- Two spur gears at one end of a boring mill's saddle run packed in grease, in a cast case that is open at its top and its outer end. This part closes both openings against chips, and comes off for service.
- Datum: the case's floor. The inner wall is 50 mm thick and 243 mm high.
- Two side walls, 20 mm thick and 310 mm over their outsides, run 100.7 mm out from it. They are 241 mm high.
- The upper gear's teeth reach 240 mm high. The shafts end 59 mm or more inside the open end.
- Sliding way covers pass over the case, with their lower edges 249 mm above the floor.
- No load but its own weight and a fitter's hands.
- 20 mills a year, one on each.

Height is the tight limit: 6 mm between the inner wall's top and the passing way covers.

- **Sheet:** 2 mm S235, which leaves 4 mm under the covers and 3 mm over the gear's teeth. It is laser cut, folded once and painted, so it needs no tooling.
- **One bend:** the same piece closes top and end, with no joint along the edge between them.
- **Top:** it lies on the inner wall and laps it by 20 mm. It passes 2 mm over the lower side walls, so it can't rock on them.
- **End:** 242 mm high and 310 mm wide, flat against the side walls' end faces. It stops 3 mm above the floor, so an uneven casting can't lift it. The packed grease doesn't need a tight joint there.
- **Screws:** two M6 button screws, 290 mm apart, go through the end into the side walls. On the top, their 3.3 mm heads would leave the covers only 0.7 mm.

Once the way covers are off, two screws free the lid, and both gears are open.

The part in build123d (millimetres):

```python
"""Gear case lid, drawn in its place on the mill: the case's floor lies at z = 475, and its open end faces +x."""

from typing import NamedTuple
from build123d import *

PX, PY, UP = Vector(1, 0, 0), Vector(0, 1, 0), Vector(0, 0, 1)
NX = -PX
STOP_GAP = 0.3  # left before a hard stop at the end of a travel
TRAVELS, OVERRUN = [(-1219, 1219), (-760, 332), (-494, 1030), (-140, 520)], 10
X_RANGE, W_RANGE, Y_RANGE, Z_RANGE = ((low - OVERRUN, high + OVERRUN) for low, high in TRAVELS)
THRUST_L = 50
SADDLE_FLOOR = 475
X_LUG_HALF = 90
X_WALL = X_RANGE[1] + X_LUG_HALF + STOP_GAP
GEAR_CASE_X, GEAR_CASE_Y, GEAR_CASE_TOP, GEAR_CASE_WALL = 1470, (-110, 200), 718, 20  # round the X spur gears, packed with grease


def length(span):
    return span[1] - span[0]


def inset(span, by):
    return (span[0] + by, span[1] - by)


def place(at, axis=UP, toward=None):
    """The place of a piece whose z lies along axis, and whose x points toward."""
    if toward is None:
        toward = PX if abs(axis.Z) > 0.9 else UP - axis * axis.Z
    return Plane(Vector(at), x_dir=toward, z_dir=axis).location


def at_z(axis, z):
    return Vector(*axis, z)


def round_z(d, axis, span):
    return Solid.make_cylinder(d / 2, abs(length(span)), Plane(at_z(axis, min(span))))


def outline(points):
    return Face(Wire.make_polygon(points))


def run_y(section, span):
    """A section drawn in (x, z), run along y."""
    return Solid.extrude(Plane.XZ.offset(-span[0]) * section, PY * length(span))


def spun(profile):
    """A solid of revolution about z from (radius, z) points."""
    return Solid.revolve(outline([(r, 0, z) for r, z in profile]), 360, Axis.Z)


def turned(start, *steps, bore=0, edge=0):
    """Steps of (diameter, up to z) from z = start, with a chamfer on both ends."""
    profile, z = [], start
    for d, end in steps:
        profile += [(d / 2, z), (d / 2, end)]
        z = end
    if edge:
        first, last = profile[0][0], profile[-1][0]
        profile = [(first - edge, start), (first, start + edge), *profile[1:-1], (last, z - edge), (last - edge, z)]
    return spun([(bore / 2, start), *profile, (bore / 2, z)])


def folded(points, t):
    """The section of a sheet that lies left of the line through points, with square bends of inside radius t."""
    points = [Vector(*p) for p in points]
    lefts = [UP.cross(b - a).normalized() for a, b in zip(points, points[1:])]
    shifts = [lefts[0], *(a + b for a, b in zip(lefts, lefts[1:])), lefts[-1]]
    others = [p + s * t for p, s in zip(points, shifts)]
    face = outline(points + others[::-1])
    for k in range(1, len(points) - 1):
        radii = (2 * t, t) if lefts[k - 1].cross(lefts[k]).Z > 0 else (t, 2 * t)
        for corner, radius in zip((points[k], others[k]), radii):
            face = face.fillet_2d(radius, [face.vertices().sort_by_distance(corner)[0]])
    return face


def join(*solids):
    add(list(solids))


def cut(*solids):
    add(list(solids), mode=Mode.SUBTRACT)


CLEARANCE = {4: 4.5, 5: 5.5, 6: 6.6, 8: 9, 10: 11, 12: 13.5, 16: 17.5, 24: 26}
COUNTERBORE = {4: 8, 5: 10, 6: 11, 8: 15, 10: 18, 12: 20, 16: 26, 24: 40}


class Screws(NamedTuple):
    """A set of like screws: seats lie under the heads, way is where the shanks point, grip is what they clamp."""
    d: int
    long: int
    way: Vector
    seats: list
    grip: float
    sunk: float = 0
    button: bool = False
    headless: bool = False

    def holes(self, series=CLEARANCE):
        steps = [(COUNTERBORE[self.d], 0)] if self.sunk else []
        hole = turned(-self.sunk, *steps, (series[self.d], self.grip))
        return [place(seat, self.way) * hole for seat in self.seats]

    def taps(self):
        hole = round_z(self.d, (0, 0), (self.grip, self.long + self.d / 2))
        return [place(seat, self.way) * hole for seat in self.seats]

    def only(self, *indices):
        return self._replace(seats=[self.seats[k] for k in indices])

    def at(self, *places):
        """The same set on copies of its piece, which all face one way."""
        way = (places[0] * Pos(self.way)).position - places[0].position
        return self._replace(way=way, seats=[(p * Pos(Vector(seat))).position for p in places for seat in self.seats])


def grid(xs, ys, zs):
    return [(x, y, z) for x in xs for y in ys for z in zs]


GEAR_LID_SCREWS = Screws(6, 12, NX, grid([GEAR_CASE_X + 2], inset(GEAR_CASE_Y, GEAR_CASE_WALL / 2), [620]), 2, button=True)

t = GEAR_LID_SCREWS.grip
with BuildPart() as lid:
    join(run_y(folded([(GEAR_CASE_X + t, SADDLE_FLOOR + 3), (GEAR_CASE_X + t, GEAR_CASE_TOP + t), (X_WALL + THRUST_L - 20, GEAR_CASE_TOP + t)], t), GEAR_CASE_Y))
    cut(*GEAR_LID_SCREWS.holes())

result = lid.part
```
